Design the shelf for a robot's electronics, about 1.5 kg, jolted at door sills; 20 a year. Origin: base axis at floor level, x forward, y left.

- Four posts, 20 wide, inner faces y=±105 at x=150 and y=±160 at x=−95; M4 nuts at z=217.
- Battery clamp below, to z=196; deck at z=355.
- Power board 110×160 at (−113,0); logic board 100×70 at (5,85); M3, holes 5 from the edges, and midway on the 160 sides.
- Resistor, M3: (−61.3,144.9), (−82.7,105.1).
- Computer, M4: (−35,−146), (45,−146), (−35,−24), (45,−24). Motor driver, M4: (84,±30), (156,±30).
- Brake-release bracket underneath, M4: (−185,±9).
- 26 mm cable passages: (115,±81), (−135,105), (58,−2).
- Main switch and charge socket, 22 mm barrels facing aft at y=±22, z=248, behind an 84×38 window. Covers: inside radius 227, but 224 from z=210 to 222.

One folded sheet can be shelf, post brackets and switch panel together. That saves separate brackets and keeps the switches in line with their window. I take 2 mm 5052, which folds without cracking, then anodise it.

The floor lies at z = 205, 9 mm above the battery clamp. It is 202 mm wide between the front posts and widens to 312 mm between the rear ones. Four flanges, 20 mm square, turn up against the posts, with 5.5 mm holes 12 mm up that meet the M4 nuts.

At the tail a flange 92 mm wide and 67 mm high stands at x = −218, with two 22.3 mm holes 43 mm up. Its corners pass the covers' narrowest ring with 1.2 mm to spare.

Two millimetres is too thin for good threads, so the floor has 4.2 mm holes for pressed M3 parts and 5.4 mm holes for M4 nuts.

CAD program (build123d, mm):

```python
"""Electronics tray. x and y are the robot's; z = 0 is the tray's underside, which lies 205 above floor level."""

import math
from build123d import *

PORT_Z, PORT_Y, PORT_WINDOW = 248, 22, (84, 38)  # main switch and charge socket
RELEASE_X = -212
SHEET = 2
PROFILE = 20
FRONT_POST, REAR_POST = (150, 115), (-95, 170)
FLANGE_H = 20
FLANGE_HOLE = 12
BARREL_SCREWS = [(-27, -9), (-27, 9)]
TRAY_Z, TRAY_BACK = 205, -218
TRAY_HOLES = [(115, 81), (115, -81), (-135, 105), (58, -2)]
TRAY_HOLE_D = 26
COMPUTER_AT, COMPUTER = (5, -85), (110, 110, 45)
DRIVER_AT, DRIVER = (120, 0), (60, 86, 32)
POWER_BOARD_AT, POWER_BOARD = (-113, 0), (110, 160)
RESISTOR_AT = (-72, 125)
RESISTOR_PITCH = (21.4, 39.7)
IO_BOARD_AT, IO_BOARD = (5, 85), (100, 70)
BOARD_INSET = 5
CLEAR = {3: 3.4, 4: 4.5, 5: 5.5, 6: 6.6, 8: 9}
CLINCH_HOLE = 5.4
CLINCH_HOLE_M3 = 4.2
PANEL_HOLE = 22.3
UP = (0, 0, 1)
DOWN = (0, 0, -1)
AFT = (-1, 0, 0)
SIDES = {"left": 1, "right": -1}
ON_FACE = (Align.CENTER, Align.CENTER, Align.MIN)


def facing(at, out, across=None):
    """The place at a point whose z points along out, and whose x along across."""
    return Plane(origin=at, z_dir=out, x_dir=across).location


def both(*points):
    """Each point of the left side, and its twin on the right."""
    return [(x, s * y) for x, y in points for s in (1, -1)]


def corners(centre, length, width):
    return [(centre[0] + i * length / 2, centre[1] + j * width / 2) for i in (-1, 1) for j in (-1, 1)]


def board_holes(size, centre=(0, 0)):
    """Four corners, and the middle of each long side of a long board."""
    length, width = (v - 2 * BOARD_INSET for v in size)
    return corners(centre, length, width) + [(centre[0] + i * length / 2, centre[1]) for i in (-1, 1) if width > 120]


RELEASE_BRACKET = facing((RELEASE_X, 0, TRAY_Z), DOWN, AFT)


def under(places, x, y=0):
    """Where the point x, y of each of these places lies in plan."""
    return [tuple((at * Pos(x, y)).position)[:2] for at in places]


COMPUTER_SCREWS = corners(COMPUTER_AT, 80, COMPUTER[1] + 12)
DRIVER_SCREWS = corners(DRIVER_AT, DRIVER[0] + 12, 60)
RESISTOR_LUGS = [(s * RESISTOR_PITCH[0] / 2, s * RESISTOR_PITCH[1] / 2) for s in (1, -1)]
RESISTOR_SCREWS = [(RESISTOR_AT[0] + x, RESISTOR_AT[1] + y) for x, y in RESISTOR_LUGS]


def rod(d, z0, z1, at=Location(), mode=Mode.ADD):
    """A cylinder along the z of a place."""
    with Locations(at * Pos(0, 0, z0)):
        Cylinder(d / 2, z1 - z0, align=ON_FACE, mode=mode)


def bore(d, z0, z1, at=Location()):
    rod(d, z0, z1, at, Mode.SUBTRACT)


def holes(d, points, z0=-1, z1=8, at=Location()):
    with Locations(*[at * Pos(x, y, z0) for x, y in points]):
        Cylinder(d / 2, z1 - z0, align=ON_FACE, mode=Mode.SUBTRACT)


def rounded(points, plane=Plane.XY):
    """A sketch through corners (x, y) or (x, y, radius)."""
    area = sum(a[0] * b[1] - a[1] * b[0] for a, b in zip(points, [*points[1:], points[0]]))
    with BuildSketch(plane) as outline:
        Polygon(*[p[:2] for p in points[::1 if area > 0 else -1]], align=None)
        for x, y, r in (p for p in points if len(p) > 2):
            fillet(outline.vertices().sort_by_distance((x, y, 0))[0], r)
    return outline.sketch


def symmetric(half):
    """An outline from its left half."""
    return [*half, *[(p[0], -p[1], *p[2:]) for p in reversed(half) if p[1]]]


def folded(points, t, plane, z0, z1, r=None):
    """Bent sheet: one face runs through the points and the thickness lies to its left; r is the inside radius."""
    r = r or t
    spots = [Vector(p) for p in points]
    lefts = [Vector(0, 0, 1).cross(b - a).normalized() for a, b in zip(spots, spots[1:])]
    near, far = [], []
    for p, a, b in zip(spots, [lefts[0], *lefts], [*lefts, lefts[-1]]):
        q, turn = p + (a + b) * (t / (1 + a.dot(b))), a.cross(b).Z
        radii = [(), ()] if abs(turn) < 1e-6 else [(r + t,), (r,)][::1 if turn > 0 else -1]
        near.append((p.X, p.Y, *radii[0]))
        far.append((q.X, q.Y, *radii[1]))
    extrude(rounded(near + far[::-1], plane.offset(z0)), z1 - z0, dir=plane.z_dir)


def flange(at, out, width, height, t=SHEET):
    """A flange bent up from a flat sheet; at is the middle of its outer face in plan."""
    section = Plane(origin=(*at, 0), x_dir=out, z_dir=Vector(out).cross(Vector(UP)))
    folded([(-2 * t - 1, 0), (0, 0), (0, height)], t, section, -width / 2, width / 2)


front, rear = FRONT_POST[1] - PROFILE / 2, REAR_POST[1] - PROFILE / 2
bend, port_w = 2 * SHEET, PORT_WINDOW[0] + 8
with BuildPart() as tray:
    extrude(rounded(symmetric([(168, front - bend, 3), (98, front - bend, 5), (70, rear - bend, 10), (-130, rear - bend, 10), (-170, 125, 10), (TRAY_BACK + bend + 4, port_w / 2), (TRAY_BACK + bend, port_w / 2)])), SHEET)
    for (x, y) in both((FRONT_POST[0], front), (REAR_POST[0], rear)):
        out = (0, math.copysign(1, y), 0)
        flange((x, y), out, PROFILE, FLANGE_H)
        bore(CLEAR[5], -3, 1, facing((x, y, FLANGE_HOLE), out))
    flange((TRAY_BACK, 0), AFT, port_w, PORT_Z - TRAY_Z + 24)
    for s in SIDES.values():
        bore(PANEL_HOLE, -3, 1, facing((TRAY_BACK, s * PORT_Y, PORT_Z - TRAY_Z), AFT))
    holes(TRAY_HOLE_D, TRAY_HOLES, -1, 3)
    holes(CLINCH_HOLE_M3, board_holes(POWER_BOARD, POWER_BOARD_AT) + board_holes(IO_BOARD, IO_BOARD_AT) + RESISTOR_SCREWS, -1, 3)
    holes(CLINCH_HOLE, COMPUTER_SCREWS + DRIVER_SCREWS + [p for screw in BARREL_SCREWS for p in under([RELEASE_BRACKET], *screw)], -1, 3)

result = tray.part
```
